- Task: balance part of a robot forearm's weight from the tail of the crank that drives it. At least 45 kg, as far back as the room allows.
- Datum: crank axis, x to the rear, z up, y = 0 in the crank's middle, forearm level.
- Seat: the tail's upper face at z = −80, x = 535 to 675, 116 mm wide. The tail is 124 mm wide and 36 mm thick. M16 screws come from below at x = 600 and 654, y = ±38; 16 mm pins stand at x = 580 and 654, y = 0.
- A link, 54 mm deep and 60 mm thick across y, comes down over the weight. At its lowest its middle line rises rearward at 12° from x = 280, z = −75.
- Springs pass at y = −202. On the other side 300 mm are free, and to the rear 850 mm.
- The crank swings from 26° tail down to 112° tail up.
- 200 a year; lifted on by hoist.

Grey iron is the cheapest mass that can be cast to an awkward space. The room is lopsided, so the weight is too: 194 mm toward the springs, which leaves 8 mm, and 280 mm to the free side.

The link decides the top. Where it comes down, the broad lobe is dished, 50 mm deep at the rear and shallower toward the front, following the link's lowest line. A gap parts this lobe from the smaller one.

A solid block this thick would freeze late in its middle and could shrink into voids, so three flutes, 26 mm wide, run up into the underside. A channel below takes the crank's tail, with a milled pad for the seat. Four M16 threads hold the weight in every attitude, and two pins take the shear.

About 8 dm³ of iron remain, or 57 kg. Three M12 threads take lifting eyes. Two lie in the dish, at y = −33 and −99, but the centre of mass lies near y = 62, so on these two alone the weight would roll over toward the smaller lobe. The third is therefore in the top of that lobe, at x = 640, y = 210; the weight is lifted on all three, with the hook over its centre of mass. It is moulded on end in a split core that forms dish and flutes.

The model, in build123d:

```python
"""Counterweight."""

import math
from functools import cache
from typing import NamedTuple
from build123d import *
from build123d.topology import topo_explore_connected_faces

CLEAR = {3: 3.4, 4: 4.5, 5: 5.5, 6: 6.6, 8: 9, 10: 11, 12: 13.5, 16: 17.5}
LEAD_IN = 0.8
HANGING = (Align.CENTER, Align.CENTER, Align.MAX)


class Holes(NamedTuple):
    """Like holes; z of each place points out of the metal. Kinds: drill, tap, ream, flat (flat floor), sink (ends in the drill's point), seat (bored, with a lead-in)."""
    places: list
    d: float
    depth: float
    kind: str = "drill"


def up(z, x=0, y=0):
    return Plane((x, y, z), (1, 0, 0), (0, 0, 1)).location


def down(z, x=0, y=0):
    return Plane((x, y, z), (1, 0, 0), (0, 0, -1)).location


def near(y, x=0, z=0):
    return Plane((x, y, z), (1, 0, 0), (0, -1, 0)).location


def rear(x, y=0, z=0):
    return Plane((x, y, z), (0, 1, 0), (1, 0, 0)).location


def spots(face, *points):
    return [face * Pos(*point) for point in points]


RING_PIN = (16, 3, 50)
TAIL_TOP = -80
TAIL_SEAT = (535, 675)
LUG_OUT = 62
WEIGHT = [(452, -42), (722, 38), (768, 32), (766, -34), (634, -126), (555, -108), (478, -70)]
WEIGHT_NEAR, WEIGHT_FAR = 194, 280  # the near lobe swings past the springs with 8 to spare
WEIGHT_GAP, WEIGHT_GAP_DEPTH = (88, 140), 66  # the gap parts the lobes
WEIGHT_DISH, DISH_FALL = 50, 5  # the broad lobe is dished, deepest at the back, so that the link clears it at its lowest
WEIGHT_FLUTES, FLUTE_WIDTH = [(-133, 70), (128, 88), (212, 55)], 26  # y, and depth under the top
WEIGHT_SLOPE = math.degrees(math.atan2(WEIGHT[1][1] - WEIGHT[0][1], WEIGHT[1][0] - WEIGHT[0][0]))
WEIGHT_TOP = Pos(WEIGHT[1][0], 0, WEIGHT[1][1]) * Rot(0, -WEIGHT_SLOPE, 0)
DISH_RADIUS = ((WEIGHT_NEAR + 110) ** 2 + WEIGHT_DISH ** 2) / (2 * WEIGHT_DISH)
DISH_TOP = WEIGHT_TOP * Rot(0, DISH_FALL, 0)
DISH = DISH_TOP * Pos(0, 0, DISH_RADIUS - WEIGHT_DISH)
WEIGHT_EYES = [Pos((DISH * Rot(angle, 0, 0) * up(-DISH_RADIUS, x)).position) for x, angle in ((-40, -2), (-230, -6))]  # tapped for eye bolts
LOBE_EYE = up(10, 640, 210)  # the third eye, on the smaller lobe: the centre of mass lies between it and the other two
WEIGHT_BOLTS, WEIGHT_PINS, WEIGHT_PIN_DEPTH = [(x, side * 38) for x in (600, 654) for side in (-1, 1)], [(580, 0), (654, 0)], 20
WEIGHT_HOLES = [Holes(spots(down(TAIL_TOP), *WEIGHT_BOLTS), 16, 34, "tap"), Holes(spots(down(TAIL_TOP), *WEIGHT_PINS), RING_PIN[0], WEIGHT_PIN_DEPTH, "sink"),
                Holes([eye * up(2) for eye in [*WEIGHT_EYES, LOBE_EYE]], 12, 24, "tap"), Holes(WEIGHT_EYES + spots(up(34), *[(752, y) for y in (165, 190, 235, 260)]), CLEAR[6], 85)]  # the last are tooling holes


def drill(*patterns):
    """Cuts the holes into the piece that is being built."""
    for holes in patterns:
        over = 0 if holes.kind == "seat" else 1
        with Locations(*[place * Pos(0, 0, over) for place in holes.places]):
            Cylinder(holes.d / 2, holes.depth + over, align=HANGING, mode=Mode.SUBTRACT)
            if holes.kind == "seat":
                Cone(holes.d / 2, holes.d / 2 + LEAD_IN, LEAD_IN, align=HANGING, mode=Mode.SUBTRACT)
            if holes.kind == "sink":
                with Locations((0, 0, -holes.depth - over)):
                    Cone(0, holes.d / 2, 0.3 * holes.d, align=HANGING, mode=Mode.SUBTRACT)


def soften(part, radius):
    """Rounds every sharp edge."""
    def sharp(edge):
        normals = [Face(face).normal_at(edge @ 0.5) for face in topo_explore_connected_faces(edge, part.part)]
        return len(normals) == 2 and normals[0].dot(normals[1]) < 0.97

    fillet(part.edges().filter_by(sharp), radius)


def outline(points, radius=0):
    with BuildSketch() as sketch:
        turn = sum(a[0] * b[1] - b[0] * a[1] for a, b in zip(points, [*points[1:], points[0]]))
        Polygon(*(points if turn > 0 else points[::-1]), align=None)
        if radius:
            fillet(sketch.vertices(), radius)
    return sketch.sketch


def oblong(width, height, radius):
    with BuildSketch() as sketch:
        RectangleRounded(width, height, radius)
    return sketch.sketch


def drafted(sketch, face, height, draft=1.5, edge=0):
    """A sketch raised from a face with draft, its top edge rounded."""
    with BuildPart() as part:
        extrude(sketch, amount=height, taper=draft)
        if edge:
            fillet(part.faces().sort_by(Axis.Z)[-1].edges(), edge)
    return face * part.part


def parted(sketch, to_near, to_far, draft=1.5, edge=0):
    """A side outline, drafted both ways from the parting on y = 0."""
    return [drafted(sketch, near(0), to_near, draft, edge), drafted(sketch, near(0), to_far, draft, edge).mirror(Plane.XZ)]


def tail_seat():
    return Pos(sum(TAIL_SEAT) / 2, 0) * oblong(TAIL_SEAT[1] - TAIL_SEAT[0], 2 * LUG_OUT - 8, 8)


@cache
def counterweight_casting():
    start, stop = WEIGHT_GAP
    with BuildPart() as part:
        add(parted(outline(WEIGHT, 16), WEIGHT_NEAR, WEIGHT_FAR, 1))
        with BuildSketch(Plane(DISH_TOP * rear(-320))) as top:  # dish and gap
            with Locations((0, DISH_RADIUS - WEIGHT_DISH)):
                Circle(DISH_RADIUS)
            with Locations(((start + stop) / 2, 0)):
                Rectangle(stop + WEIGHT_NEAR, 120, align=(Align.MAX, Align.CENTER), mode=Mode.INTERSECT)
            add(outline([(start, 40), (start + 6, -WEIGHT_GAP_DEPTH), (stop - 3, -WEIGHT_GAP_DEPTH), (stop + 6, 40)]))
            fillet([v for v in top.vertices() if v.X > 0 > v.Y], 8)
        extrude(amount=400, mode=Mode.SUBTRACT)
        with BuildSketch(Plane(up(0, WEIGHT[2][0], (start + stop) / 2 + 1.5))):  # the gap runs on down the back
            SlotOverall(70, stop - start - 12)
        extrude(amount=150, both=True, mode=Mode.SUBTRACT)
        soften(part, 5)
        with BuildSketch(Plane(WEIGHT_TOP * rear(-320))):  # flutes in the underside keep the sections thin enough to freeze sound
            for y, depth in WEIGHT_FLUTES:
                with Locations((y, -depth)):
                    SlotOverall(120, FLUTE_WIDTH, rotation=90, align=(Align.MAX, Align.CENTER))
        extrude(amount=400, mode=Mode.SUBTRACT)
        with BuildSketch(Plane(rear(400, 0, TAIL_TOP - 46))):  # channel for the crank's tail
            RectangleRounded(2 * LUG_OUT + 20, 100, 4)
        extrude(amount=400, mode=Mode.SUBTRACT)
        extrude(up(TAIL_TOP) * tail_seat(), amount=8)
    return part.part


casting = counterweight_casting()
holes = WEIGHT_HOLES

with BuildPart() as part:
    add(casting)
    drill(*holes)

result = part.part
```
